This hollow connector joins a prosthetic hand to its forearm and is the axis on which the wearer turns the hand, 90 degrees each way. From the forearm's wrist face it may reach 17 mm into the forearm and 21 mm into the hand, within 26 mm diameter; a 2.9 mm radial screw, 11 mm inside the forearm, must lock it there in any quarter turn, with its tip 8.5 mm from the axis. A 1.4 mm cord pulling up to 275 N runs along the axis and turns outward by about 51 degrees on the forearm side, the 1.5 mm seam between hand and forearm must not close as the hand turns, and a held bottle bends the joint with about 1 N m. Yearly need: 40.

The hand can turn on a screw thread if the pitch is small against the seam. At 3 mm pitch, 90 degrees moves it 0.75 mm, half of the 1.5 mm seam. The thread is 24 mm across and round in section, which suits a print.

A 6 mm bore carries the cord on the axis. On the forearm side it opens into a trumpet of 10 mm radius through 53 degrees, so the cord never bears on an edge.

Four radial holes of 3.1 mm, a quarter turn apart, take the lock screw. Each quarter turn in the forearm's thread also shifts the bolt by 0.75 mm, while the screw has 0.1 mm of play on each side. With all four holes 11 mm inside the forearm, it would enter in one setting only and miss by at least 0.75 mm in the others. So the holes climb with the thread: with the bolt fully in they lie 11, 11.75, 12.5 and 13.25 mm inside the forearm, and each quarter turn back brings the next one to the screw. They stop 7.5 mm from the axis, 1 mm past the screw's tip, which leaves 2 mm of wall to the trumpet.

Three quarter turns back from fully in push the bolt 3 x 0.75 = 2.25 mm further into the hand. At 38 mm it would fill the 17 mm and 21 mm allowed and have no room for that, so it is 35.75 mm long: it reaches 18.75 mm into the hand when fully in and 21 mm at most.

The trumpet moves back with the bolt, and the cord then leaves it further from the forearm's cord port. Fully in, the cord clears the lip that stops the bolt, 9 mm from the axis, by 0.5 mm; one quarter turn back it touches the lip, and at three it would be bent over it by 1 mm. The designer of the wrist plug, the forearm's threaded piece, is asked for a notch through that lip toward the cord port, 4 mm wide, with its floor 11 mm from the axis at the bolt's end and 16.5 mm at the plug's rear face. That clears the cord by 1 mm at three quarter turns back. Until the plug has the notch, the bolt may only be locked fully in.

It is solid PETG, printed upright so that the thread comes out round. Bending then pulls the layers apart, but 1000 N mm / 1140 mm³ is under 1 MPa.

A hex socket for an 8 mm key, 8 mm deep, drives it from the hand's end. The socket closes in a cone, which prints without support.

CAD program (build123d, mm):

```python
"""Wrist bolt."""

import math
from build123d import *

FIT = 0.2  # on each side of the hex key, and on the diameter of the lock screw's holes
PORT_ANGLE = 135  # from the top, over the far side: cord port and lock screw
WRIST_THREAD = THREAD_D, THREAD_PITCH, THREAD_DEPTH = 24, 3, 1.3  # round printed thread
BOLT_IN_PLUG, BOLT_IN_PALM, BOLT_BORE = 17, 18.75, 6  # fully in; three quarter turns back, it reaches 21 into the hand
BOLT_HEX, BOLT_HOLES, FLARE_R, FLARE_ANGLE = 8, 4, 10, 53
LOCK_X = 11
LOCK_SEAT = 24.5
LOCK_D = 2.9
LOCK_L = 16
PORT = Rot(-PORT_ANGLE, 0, 0)


def polar(r, angle):
    return r * math.cos(math.radians(angle)), r * math.sin(math.radians(angle))


def rod(a, b, d):
    return Solid.make_cylinder(d / 2, (Vector(b) - Vector(a)).length, Plane(a, z_dir=Vector(b) - Vector(a)))


def thread(size, x0, x1, play):
    """A round right-hand thread along x, as prints have it: an off-centre circle that turns once in each pitch."""
    d, pitch, depth = size
    turns = range(math.floor(x0 / pitch), math.ceil(x1 / pitch))
    with BuildPart() as screw:
        with BuildSketch(Plane.YZ.offset(turns[0] * pitch), mode=Mode.PRIVATE) as circle:
            with Locations((depth / 2, 0)):
                Circle((d - depth) / 2 + play)
        turn = Solid.extrude_linear_with_rotation(circle.sketch.face(), (0, 0, 0), (pitch, 0, 0), 360)
        add([Pos(k * pitch, 0, 0) * turn for k in range(len(turns))])
        with Locations(((x0 + x1) / 2, 0, 0)):
            Box(x1 - x0, 2 * d, 2 * d, mode=Mode.INTERSECT)
    return screw.part


def flare(angle, clear=0):
    """x and radius on the trumpet mouth of the wrist bolt, over which the main cord turns toward its port."""
    out, along = polar(FLARE_R + clear, angle)
    return BOLT_IN_PLUG - polar(FLARE_R, FLARE_ANGLE)[1] + along, BOLT_BORE / 2 + FLARE_R - out


with BuildPart() as bolt:
    add(thread(WRIST_THREAD, -BOLT_IN_PALM - 1, BOLT_IN_PLUG + 1, 0))
    with BuildSketch(mode=Mode.PRIVATE) as outline:
        tip, full, socket = THREAD_D / 2 - THREAD_DEPTH - 0.4, THREAD_D / 2 + 1, BOLT_HEX - BOLT_IN_PALM
        with BuildLine():
            ThreePointArc(flare(0), flare(FLARE_ANGLE / 2), flare(FLARE_ANGLE))
            Polyline(flare(FLARE_ANGLE), (BOLT_IN_PLUG, tip), (BOLT_IN_PLUG - full + tip, full), (full - tip - BOLT_IN_PALM, full), (-BOLT_IN_PALM, tip),
                     (-BOLT_IN_PALM, BOLT_BORE / 2), (socket, BOLT_BORE / 2), (socket, BOLT_BORE / 2 + 2), (socket + 2.5, BOLT_BORE / 2), flare(0))
        make_face()
    revolve(outline.sketch, Axis.X, mode=Mode.INTERSECT)
    with BuildSketch(Plane.YZ.offset(-BOLT_IN_PALM)):
        RegularPolygon(BOLT_HEX / 2 + FIT, 6, major_radius=False)
    extrude(amount=BOLT_HEX, mode=Mode.SUBTRACT)
    hole = rod((LOCK_X, 0, LOCK_SEAT - LOCK_L - 1), (LOCK_X, 0, THREAD_D), LOCK_D + FIT)
    # the holes climb with the thread, so that one of them meets the lock screw at each quarter turn
    add([PORT * Rot(360 * k / BOLT_HOLES, 0, 0) * Pos(k * THREAD_PITCH / BOLT_HOLES, 0, 0) * hole for k in range(BOLT_HOLES)], mode=Mode.SUBTRACT)

result = bolt.part
```
